- Passes the clamp force of a shaft nut to the inner ring of a bearing on a ball screw.
- Datum: the inner ring's end face; distances run towards the nut.
- Shaft 6 mm; inner ring 8.9 mm outside.
- A fixed retainer with a 12.6 mm bore surrounds it, and its front lies at 3.6 mm. The nut is 14 mm across and must turn clear of that front.
- Axial load up to about 2.5 kN in an overrun; turns at 90 rev/s.
- The bearings are preloaded, so the ring must not be tilted.
- Greased, indoors. One per slide, 1,000 a year.

The nut is wider than the retainer's bore, so something has to carry its seat past the retainer's front at 3.6 mm. A tube 4 mm long does this and leaves 0.4 mm of running gap.

Its outside is 8.6 mm, just under the inner ring's 8.9, so it presses on that ring alone. The bore is 6.05 mm, an easy slide on the shaft, with a 0.3 mm lead-in at one end. That end has the smallest face, 23 mm², and 2.5 kN makes about 107 MPa there, which C45 takes without hardening.

Parallel faces matter most: a wedge would tilt the ring and upset the preload. The tube is turned and reamed, and then both faces are ground parallel.

The model, in build123d:

```python
"""Spacer. The nut bears on the end at z = 0; the end with the lead-in, at z = 4, lies on the inner ring."""

from build123d import *

MOUTH = 0.2  # through_hole's usual chamfer; this bore has LEAD_IN instead
LEAD_IN = 0.3  # chamfer at one end of the bore
SPACER_D, SPACER_BORE, SPACER_L = 8.6, 6.05, 4
LOW = (Align.CENTER, Align.CENTER, Align.MIN)


def turned(profile, plane=Plane.XZ, axis=Axis.Z):
    """A solid of revolution from its half section."""
    with BuildPart() as solid:
        with BuildSketch(plane):
            Polygon(*profile, align=None)
        revolve(axis=axis)
    return solid.part


def through_hole(d, depth, mouth=MOUTH):
    return turned([(0, 0), (d / 2 + mouth, 0), (d / 2, -mouth), (d / 2, -depth), (0, -depth)])


with BuildPart() as spacer:
    Cylinder(SPACER_D / 2, SPACER_L, align=LOW)
    with Locations((0, 0, SPACER_L)):
        add(through_hole(SPACER_BORE, SPACER_L, LEAD_IN), mode=Mode.SUBTRACT)

result = spacer.part
```
